A red charge lamp, under 3 mm across, sits on a circuit board inside a toy's electronics pod and has to be seen from outside. The pod's shell lies 7.5 mm above the board and is 1.8 mm thick there, with a 2.7 mm hole on the lamp's axis. Nothing else stands within 5 mm of that axis. The piece that carries the light is dropped in before the board is screwed down, and must not fall out or be pushed in by a child. Yearly need is 30,000, used indoors.

Board and shell can hold this piece by themselves, so it needs no screw or glue. It is a clear polycarbonate pin on a wide foot.

The foot is 7.3 mm high in a 7.5 mm gap, which leaves 0.2 mm so that it never bends the board. At 5.6 mm across its shoulder it can't pass the 2.7 mm hole, and the board stops it inward. The 2.5 mm pin ends 0.2 mm below the shell's outer face, where a finger can't get hold of it, and has a 0.3 mm chamfer to find the hole.

A bore of 3.4 to 3.6 mm, 6.1 mm deep, clears the lamp and keeps the foot's walls at 1.1 to 1.2 mm, so the foot has no thick core to sink. The tool is polished for clarity, and the gate sits at the hidden foot.

The part in build123d (millimetres):

```python
"""Lamp guide. It stands over the charge lamp, shut in between board and shell."""

import math
from build123d import *

DRAFT = 1
PLAY = 0.2
POD_REAR = 13.5
POD_WALL = 2.2
LEAD_IN = 0.3
RIB = 1.2
BOARD_T = 1.6
BOARD_Z = 2.2
BOARD_TOP = BOARD_Z + BOARD_T
ROOF_Z = POD_REAR - POD_WALL
PLATE_SINK = 0.4
GUIDE_D, GUIDE_FOOT, GUIDE_BORE = 2.5, 5.6, 3.4


def peg(d, tip, root, draft=DRAFT):
    """A drafted round along z: d across at its tip, thicker toward its root."""
    r = d / 2 + abs(root - tip) * math.tan(math.radians(draft))
    return Solid.make_cone(d / 2, r, abs(root - tip), Plane((0, 0, tip), z_dir=(0, 0, root - tip)))


height = ROOF_Z - BOARD_TOP - PLAY
with BuildPart() as guide:
    add(peg(GUIDE_FOOT, height, 0))
    add(peg(GUIDE_D, height + POD_WALL - PLATE_SINK, height))
    add(peg(GUIDE_BORE, height - RIB, 0), mode=Mode.SUBTRACT)
    chamfer(guide.edges().sort_by(Axis.Z)[-1], LEAD_IN)

result = guide.part
```
